A gear chamber in the side of a robot's hand needs a grease-tight lid, 1,500 a year. Positions count from the wrist's bending axis, along the hand and to either side. The housing's flat face runs from 70 toward the arm to 188 toward the tool, and 84 to each side, with corner radii of 62 at the arm's end and 42 at the tool's. It has six M6 threads: 26 toward the arm at ±63, 72 toward the tool at ±69, and 158 toward the tool at ±64. A rubber gasket between the two is squeezed to 1.2. A lightly pressed gear pin, 64 toward the tool, ends 0.8 above the housing's face and must be kept from backing out. Grease goes in here through three M16 openings, closed by plugs 10 long. The hand moves close to car bodies, so nothing may stand proud.

The lid is a plain slab with a rounded outline. I cast it in A356 in a sand mould, because the outline, the draft and a 3 mm round on the outer rim then come from the pattern, and only the sealing face and the holes need machining.

It is 252 long and 164 wide, and stays inside the housing's edge by 4 mm at the arm's end and by 2 at the sides and the tool's end. Sand casting can shift the lid's edge and the housing's by about 0.8 each, and the screws' play adds 0.3, 1.9 in all, so 2 is just enough. That is why the pattern ends at 186 from the axis: at 187 the lid could overhang the tool's end by 0.9.

The thickness of 11 follows from what has to sink into it. A plug 10 long ends below the surface. An M6 head is 6 high and its counterbore 7 deep, with 4 of metal left beneath it. A counterbore of 6 would only bring the head flush: the outer face stays as cast, and where a casting comes out some tenths thin, the heads would stand proud. The same thickness keeps the lid stiff between screws, which stand up to 128 apart, so that the gasket stays pressed.

The inner face is milled flat and has no recess. It lies 1.2 above the housing, 0.4 beyond the end of the gear pin, and so keeps the pin in its hole without a fastener.

CAD program (CadQuery, mm):

```python
"""Wrist cover.

x runs from the wrist's bending axis toward the arm, z to either side, and the outer face looks toward -y.
The inner face is drawn at y = -120, where the housing's face lies; the gasket holds it 1.2 off that.
"""

import cadquery as cq

STOCK = 3  # left on a casting's faces for machining
DRAFT = 1.5
CLEAR = {6: 6.6}
SINK = {6: 11}

COVER_SEAT = -120
LID_SCREWS = [(x, side * z) for side in (1, -1) for x, z in ((26, 63), (-72, 69), (-158, 64))]
LID_PLUGS = [(0, 38), (0, -38), (-150, 0)]
LID_THICK = 11


def lid_outline(top, bottom, half):
    return (
        cq.Sketch()
        .push([((top + bottom) / 2, 0)])
        .rect(top - bottom, 2 * half)
        .reset()
        .vertices(">X")
        .fillet(62)
        .reset()
        .vertices("<X")
        .fillet(42)
        .reset()
    )


def wrist_cover_casting():
    """An outline drawn up from a mould's parting, its far rim rounded."""
    return (
        cq.Workplane("XZ", origin=(0, COVER_SEAT + STOCK, 0))
        .placeSketch(lid_outline(66, -186, 82))
        .extrude(LID_THICK + STOCK, taper=DRAFT)
        .faces("<Y")
        .edges()
        .fillet(3)
    )


blank = wrist_cover_casting()
facing_cut = cq.Workplane("XZ", origin=(-60, COVER_SEAT, 0)).rect(320, 220).extrude(-(STOCK + 1))

result = (
    blank.cut(facing_cut)
    .copyWorkplane(cq.Workplane("XZ", origin=(0, COVER_SEAT - LID_THICK, 0)))
    .pushPoints(LID_SCREWS)
    .cboreHole(CLEAR[6], SINK[6], 7)
    .copyWorkplane(cq.Workplane("XZ", origin=(0, COVER_SEAT - LID_THICK, 0)))
    .pushPoints(LID_PLUGS)
    .hole(16)
)
```
